We need the first gear after the motor in a track drive: it takes motion from a worm and hands it to a spur gear.

It turns on a fixed steel pin of 2.5 mm. Along that pin, from the worm's axis: the case limits you at -2.2 mm and the frame at +9 mm. The worm is brass, single start, right-handed, module 0.5, with a pitch diameter of 6.5 mm; its axis is square to the pin and 9.58 mm away. The spur gear has 32 teeth of module 0.6, shifted inward by 0.35 of the module, lies from +4 to +8.5 mm, and its axis is 13.2 mm from yours.

We want 25:1 from the worm and 32:12 to the spur gear. The motor runs at 8,700 rpm. Your part passes 0.04 N m running and 0.1 N m at stall, in a greased, closed case. Quiet running matters. Two per robot make 100,000 a year.

At 8,700 rpm the worm slides past the teeth at about 3 m/s, so the wheel wants a plastic that runs well on brass: acetal. Wheel and pinion are one piece, which leaves no joint to slip.

The wheel has 25 teeth, 4 mm wide, at the worm's slant of 4.4°. The mould makes a plain rim and the straight pinion, and the slanted teeth are hobbed afterwards; moulded, they would have to be screwed out of the tool.

The pinion has 12 teeth of module 0.6, shifted outward to thicken their roots. At stall it carries 0.1 / 0.0036 = 28 N, which bends the teeth to about 35 MPa over the 4.5 mm in mesh.

Overall length is 10.8 mm, which leaves 0.2 mm of play at each end. The bore has 0.1 mm of play on the pin. A ring recess 2 mm deep in the wheel's face evens out the plastic, so that the rim shrinks round.

The part in CadQuery (millimetres):

```python
"""Worm wheel."""

import math
import cadquery as cq


def polar(radius, angle):
    return (radius * math.cos(math.radians(angle)), radius * math.sin(math.radians(angle)))


WORM_MODULE = 0.5
WORM_D = 6.5
WHEEL_TEETH = 25
FAST_MODULE = 0.6
PINION_TEETH = 12
SHIFT = 0.35
BACKLASH = 0.12
WORM_LEAD = math.pi * WORM_MODULE
LEAD_ANGLE = math.degrees(math.atan(WORM_MODULE / WORM_D))
WHEEL_LEAD = WORM_LEAD * WHEEL_TEETH / math.sin(math.radians(LEAD_ANGLE))
WORM_Z = 67
WHEEL_WIDTH = 4
OUTPUT_Z = 76
END_PLAY = 0.2
GEAR_PIN = 2.5


def gear_outline(z, module, teeth, shift=0):
    """Involute teeth of 20 degrees, the first on +x."""
    pressure, pitch = math.radians(20), module * teeth / 2
    base, tip, root = pitch * math.cos(pressure), pitch + module * (1 + shift), pitch - module * (1.25 - shift)
    involute = lambda angle: math.tan(angle) - angle
    at_base = (math.pi / 2 + 2 * shift * math.tan(pressure) - BACKLASH / 2 / module) / teeth + involute(pressure)
    half = lambda r: math.degrees(at_base - involute(math.acos(min(base / r, 1))))
    start = max(base, root + 0.1)
    middle = (start + tip) / 2
    outline = cq.Workplane("XY", origin=(0, 0, z)).moveTo(*polar(root, -half(root)))
    for turn in (360 * k / teeth for k in range(teeth)):
        outline = (
            outline.lineTo(*polar(start, turn - half(start)))
            .threePointArc(polar(middle, turn - half(middle)), polar(tip, turn - half(tip)))
            .threePointArc(polar(tip, turn), polar(tip, turn + half(tip)))
            .threePointArc(polar(middle, turn + half(middle)), polar(start, turn + half(start)))
            .lineTo(*polar(root, turn + half(root)))
            .threePointArc(polar(root, turn + 180 / teeth), polar(root, turn + 360 / teeth - half(root)))
        )
    return outline.close()


def dish(hub, rim, face, floor):
    """The core of a wheel between hub and rim, from a face down to its web."""
    lean = abs(face - floor) * 0.03
    return (
        cq.Workplane("XZ")
        .polyline([(hub, face), (rim, face), (rim - lean, floor), (hub + lean, floor)])
        .close()
        .revolve(360, (0, 0), (0, 1))
    )


half, twist = WHEEL_WIDTH / 2, 360 * WHEEL_WIDTH / WHEEL_LEAD
wheel = (
    gear_outline(-half, WORM_MODULE, WHEEL_TEETH)
    .twistExtrude(WHEEL_WIDTH, twist)
    .rotate((0, 0, 0), (0, 0, 1), -twist / 2)
)
pinion = gear_outline(half, FAST_MODULE, PINION_TEETH, SHIFT).extrude(OUTPUT_Z - END_PLAY - WORM_Z - half)
bore = cq.Workplane("XY", origin=(0, 0, -half)).circle((GEAR_PIN + 0.1) / 2).extrude(10 + half)

result = wheel.union(pinion).cut(dish(2.9, 4.3, -half, 0)).cut(bore)
```
